The gear case of our side mower runs low, and stones up to 60 mm hide in the grass. The arm can rise; it needs something that makes it do so before the case is struck.

The case's flat underside is 54 mm above ground. Along the arm it extends from 40 to 190 mm from the swing axis. Half its outline, from the centreline: 30 mm wide at 40, 47 at 95 to 145, 18 at 190. Six M4 screws enter from below at 47, 98 and 176 mm, respectively 24, 40 and 20 mm either side of the centreline. Ahead of the case there is free space. Lifting the arm here takes about 50 N, and we meet stones at up to 1.1 m/s. Ten a year.

Stones arrive from the front, so the part is a sledge: a flat sole under the case with a ramp ahead of it. I cut it from 3 mm 5052 and bend it once, to a 4 mm inside radius. That keeps 51 mm below the sole.

The ramp starts 60 mm ahead of the centreline, clear of the case's front edge. It is 70 mm long at 35 degrees and so rises 40 mm. Its lip is more than 90 mm above ground, well over a 60 mm stone. It spans the case's full 150 mm length, and its front corners are rounded to 15 mm so that they don't dig in.

At the lip, 50 N makes 3.5 N·m at the bend, or 16 MPa across the full width, which leaves a tenfold reserve for knocks. The sole follows the case's outline at the rear, and six 4.5 mm holes let the cover's own screws hold it.

The model, in build123d:

```python
"""Inner shoe. Its ramp lifts the arm over stones and stumps that the gear case would strike.

x runs along the arm from the swing axis, y rearward from the case's centreline, z up from the case's underside, which is 54 mm above ground.
"""

from build123d import *

PLATE_T = 3
CASE_FRONT = 40
RAMP_Y, RAMP_ANGLE, RAMP_L = -60, 35, 70
CASE_HALF = [(CASE_FRONT, 30, 6), (95, 47, 20), (145, 47, 20), (190, 18, 12)]
COVER_SCREWS = [(x, side * y) for x, y in ((47, 24), (98, 40), (176, 20)) for side in (1, -1)]
THREADS = {3: (0.5, 3.4, 5.5, 2, 2.4, 4), 4: (0.7, 4.5, 7, 2.8, 3.2, 5), 5: (0.8, 5.5, 8, 3.5, 4.7, 6.2), 6: (1, 6.6, 10, 4, 5.2, 7), 8: (1.25, 9, 13, 5.3, 6.8, 9.2), 10: (1.5, 11, 16, 6.4, 8.4, 11)}
PITCH, CLEAR = ({d: row[k] for d, row in THREADS.items()} for k in (0, 1))
X = Vector(1, 0, 0)
Z = Vector(0, 0, 1)


def outline(plane, points):
    """A closed sketch through (u, v) or (u, v, corner radius)."""
    with BuildSketch(plane) as sketch:
        Polygon(*[p[:2] for p in points], align=None)
        for u, v, radius in [p for p in points if len(p) > 2 and p[2]]:
            fillet(sketch.vertices().sort_by_distance((u, v, 0))[0], radius)
    return sketch.sketch


def folded(plane, points, t, r):
    """The section of a folded sheet: points follow one face, the metal lies to their right, r is the inside radius."""
    path = [Vector(p) for p in points]
    ways = [(b - a).normalized() for a, b in zip(path, path[1:])]
    near, far = [], []
    for p, before, after in zip(path, [ways[0], *ways], [*ways, ways[-1]]):
        q = p + (before + after).cross(Z) * (t / (1 + before.dot(after)))
        turn = before.cross(after).Z
        radii = (0, 0) if abs(turn) < 1e-6 else (r, r + t) if turn > 0 else (r + t, r)
        near.append((p.X, p.Y, radii[0]))
        far.append((q.X, q.Y, radii[1]))
    return outline(plane, near + far[::-1])


t, flat, back = PLATE_T, RAMP_Y + 10, CASE_HALF[-1][0]
tip = Vector(RAMP_Y, 0) + (X * -RAMP_L).rotate(Axis.Z, -RAMP_ANGLE)
with BuildPart() as shoe:
    extrude(folded(Plane.YZ.offset(CASE_FRONT), [(tip.X, tip.Y), (RAMP_Y, 0), (flat, 0)], t, t + 1), back - CASE_FRONT)
    fillet(shoe.edges().filter_by(lambda edge: abs(edge.length - t) < 0.01).group_by(Axis.Y)[0], 15)
    extrude(outline(Plane.XY.offset(-t), [(CASE_FRONT, flat), (back, flat), *CASE_HALF[::-1]]), t)
    with Locations(*COVER_SCREWS):
        Hole(CLEAR[4] / 2, t)

result = shoe.part
```
